The rear housing of a flat robot joint covers a spinning rotor and carries the electronics behind it. 80 a year, indoor use, handling loads only.

Heights run from the outer face of the lid ring, along the joint's axis.
- Lid: a 2 mm ring, 96 mm across, over a window 82 mm across and 1.5 mm thick. Eleven M2.5 screws on an 87 mm circle, every 30° except at 180°.
- Driver board: 78 mm across, seated at 12.6, four M2.5 on a 70 mm circle at 30, 150, 210 and 330°. A tab 18 mm wide reaches 44.5 mm out at 180°. Parts under it need 8 mm.
- Rotor: 85 mm across, from 23.5 to 38.5. Its 14 mm nut passes through to the board's side.
- An idler gear on a 3 × 7 × 3 bearing, 14.25 mm off the axis at 0°, bearing at 17.5 to 20.5.
- Motor case: 92.9 mm spigot from 42 to 47, twelve radial M2.5 at 44.5, from 15° every 30°.
- Motor wires arrive at 255° near the rim. Their plug stands on two 2 mm pegs 14 mm apart, 32.5 mm out at 75°.

Rotor and electronics must share one can without touching. The shell is turned from 6061 bar, 96 mm across, then milled from the lid end.

A 1.2 mm bulkhead at 20.8 to 22 parts the two rooms. Its 15 mm centre hole passes the nut, and a 7 × 14 mm slot at the rim passes the motor's wires. Beyond it the bore is 93 mm, which leaves a 1.5 mm wall around the rotor and slips over the case.

The board's bay is 79 mm across, with lobes milled outward between the lid screws. Metal stays only where the lid needs threads. Those threads end at 7.5 mm, so seven of the bosses are cut away from 8.8 mm to the floor to save mass. The other four run on as lugs under the board's screws.

The idler's post is left standing from the floor: 2.96 mm for the bearing, with a 4.2 mm shoulder that touches only its inner ring. Two small holes in the same floor locate the wire plug.

CAD program (CadQuery, mm):

```python
"""Drum shell."""

import math
import cadquery as cq

EDGE = 0.3
SLIP = 0.04
CLEAR = {2.5: 2.9, 3: 3.4, 4: 4.5, 5: 5.5, 6: 6.6}
DRUM_D = 96
LID_T = 2
LID_WINDOW_T = 1.5
LID_D = 82
LID_PCD = 87
LID_ANGLES = [a for a in range(0, 360, 30) if a != 180]
SHELL_SCREW_Z, SHELL_ANGLES = 44.5, range(15, 360, 30)
DRIVER_SEAT_Z = 12.6
DRIVER_PCD, DRIVER_ANGLES = 70, (30, 150, 210, 330)
SHELL_BORE, SHELL_END_Z, BAY_D, BAY_FLOOR_Z, BULKHEAD_Z, BULKHEAD_BORE = 93, 47, 79, 20.8, 22, 15
LOBE_SIZE, LOBE_R, LOBE_CORNER, LUG_W = (14, 17.2), 39.2, 3.5, 8
UNDERCUT, UNDERCUT_R = (22, 12), 35  # diameter and height: the bosses of the lid screws are cut away under their threads
DUCT_ANGLE = 255
WIRE_SLOT = (7, 14)
MODULE = 0.5
NUT_TEETH = 26
IDLER_TEETH = 31
IDLER_BEARING, IDLER_BEARING_Z = (3, 4.3, 7, 3), 17.5  # 683, on a post of the bay's floor
PHASE_ANGLE = 75
PHASE_PAD_R = 32.5
PHASE_PEGS = (2, 14)
SIDES = (1, -1)  # right, left
IDLER_X = MODULE * (NUT_TEETH + IDLER_TEETH) / 2


def sin(degrees):
    return math.sin(math.radians(degrees))


def cos(degrees):
    return math.cos(math.radians(degrees))


def polar(r, degrees):
    return r * cos(degrees), r * sin(degrees)


def circle_of(pcd, angles):
    return [polar(pcd / 2, a) for a in angles]


def both(points):
    """Each point and its mirror image across x = 0."""
    return [(s * x, y) for x, y in points for s in SIDES]


def around(tool, angles):
    """Copies of a solid, turned about the drum's axis."""
    copies = cq.Workplane("XY")
    for a in angles:
        copies = copies.union(tool.rotate((0, 0, 0), (0, 0, 1), a))
    return copies


def shoulders(start, steps, inside=False, edge=EDGE):
    """The (radius, z) outline of turned steps (diameter, to z), its standing edges chamfered."""
    points, sense = [], -1 if inside else 1
    for k, (d, end) in enumerate(steps):
        r, begin = d / 2, steps[k - 1][1] if k else start
        for z, into, j in ((begin, 1, k - 1), (end, -1, k + 1)):
            proud = sense * (r - steps[j][0] / 2) if 0 <= j < len(steps) else math.inf
            c = min(edge, proud / 2, (end - begin) / 3) if d and proud > 0 else 0
            points += [(r - sense * c, z), (r, z + into * c)][::into] if c else [(r, z)]
    return points


def turned(outside, inside=None, x=0):
    inside = inside or [(0, outside[0][1]), (0, outside[-1][1])]
    return (
        cq.Workplane("XZ", origin=(x, 0, 0))
        .polyline(outside + inside[::-1])
        .close()
        .revolve(360, (0, 0, 0), (0, 1, 0))
    )


def holes(points, d, start, end):
    """Plain holes along z; threads are drawn at their major diameter."""
    return (
        cq.Workplane("XY", origin=(0, 0, start))
        .pushPoints(points)
        .cylinder(end - start, d / 2, centered=(True, True, False))
    )


SHELL_TURNING = (shoulders(LID_T, [(DRUM_D, SHELL_END_Z)]),
                 shoulders(LID_T, [(LID_D + 0.4, LID_T + LID_WINDOW_T + 0.15), (BAY_D, DRIVER_SEAT_Z), (BULKHEAD_BORE, BULKHEAD_Z), (SHELL_BORE, SHELL_END_Z)], True))
IDLER_END_Z = IDLER_BEARING_Z + IDLER_BEARING[3]
IDLER_POST, IDLER_SHOULDER, IDLER_POST_Z = IDLER_BEARING[0] - SLIP, IDLER_BEARING[1] - 0.1, IDLER_BEARING_Z + 0.2
LID_HOLE_DEPTH = 5.5
UNDERCUT_ANGLES = [a for a in LID_ANGLES if a not in DRIVER_ANGLES]
PLUG_PEGS = both([(PHASE_PEGS[1] / 2, PHASE_PAD_R)])  # x along the poles, y outward


def rounded_block(size, corner, r, height):
    """A block with rounded upright edges, at radius r on the x axis."""
    return (
        cq.Workplane("XY")
        .box(*size, height, centered=(True, True, False))
        .edges("|Z")
        .fillet(corner)
        .translate((r, 0, 0))
    )


def lobes(height):
    """The driver's bay reaches out between the bosses of the lid screws."""
    lobe = rounded_block(LOBE_SIZE, LOBE_CORNER, LOBE_R, height)
    return cq.Workplane("XY").circle(BAY_D / 2).extrude(height).union(around(lobe, [*SHELL_ANGLES, 180]))


def bay_floor(height):
    """The bay under the driver, less the four lugs that carry it."""
    lug = (
        cq.Workplane("XY")
        .center(DRIVER_PCD / 2 + LUG_W / 2, 0)
        .slot2D(2 * LUG_W, LUG_W + 1)
        .extrude(height)
    )
    return (
        lobes(height)
        .cut(around(lug, DRIVER_ANGLES))
        .faces(">Z")
        .wires()
        .toPending()
        .offset2D(0.2 - LOBE_CORNER)
        .offset2D(LOBE_CORNER - 0.2)
        .extrude(-height, combine=False)
    )


def wire_slot(height):
    """In the bulkhead, where the motor's wires arrive: their plug passes it."""
    r = LOBE_R + (LOBE_SIZE[0] - WIRE_SLOT[0]) / 2 - 0.05
    return around(rounded_block(WIRE_SLOT, 2.7, r, height), [DUCT_ANGLE])


part = (
    turned(*SHELL_TURNING)
    .cut(lobes(DRIVER_SEAT_Z - LID_T).translate((0, 0, LID_T)))
    .cut(bay_floor(BAY_FLOOR_Z - DRIVER_SEAT_Z).translate((0, 0, DRIVER_SEAT_Z)))
    .cut(holes(circle_of(2 * UNDERCUT_R, UNDERCUT_ANGLES), UNDERCUT[0], BAY_FLOOR_Z - UNDERCUT[1], BAY_FLOOR_Z))
    .cut(wire_slot(BULKHEAD_Z - BAY_FLOOR_Z).translate((0, 0, BAY_FLOOR_Z)))
)

post = shoulders(IDLER_POST_Z, [(IDLER_POST, IDLER_END_Z)], edge=0.2)[:2] + [(IDLER_POST / 2, IDLER_END_Z), (IDLER_SHOULDER / 2, IDLER_END_Z), (IDLER_SHOULDER / 2, BAY_FLOOR_Z)]
part = part.union(turned(post, x=IDLER_X))

plug_holes = holes(PLUG_PEGS, PHASE_PEGS[0] + 0.1, BAY_FLOOR_Z, BULKHEAD_Z)
shell_hole = (
    cq.Workplane("YZ", origin=(DRUM_D / 2 - 3, 0, SHELL_SCREW_Z))
    .circle(CLEAR[2.5] / 2)
    .extrude(3)
)
part = (
    part.cut(around(plug_holes, [PHASE_ANGLE - 90]))
    .cut(holes(circle_of(LID_PCD, LID_ANGLES), 2.5, LID_T, LID_T + LID_HOLE_DEPTH))
    .cut(holes(circle_of(DRIVER_PCD, DRIVER_ANGLES), 2.5, DRIVER_SEAT_Z, BULKHEAD_Z))
    .cut(around(shell_hole, SHELL_ANGLES))
)

result = part
```
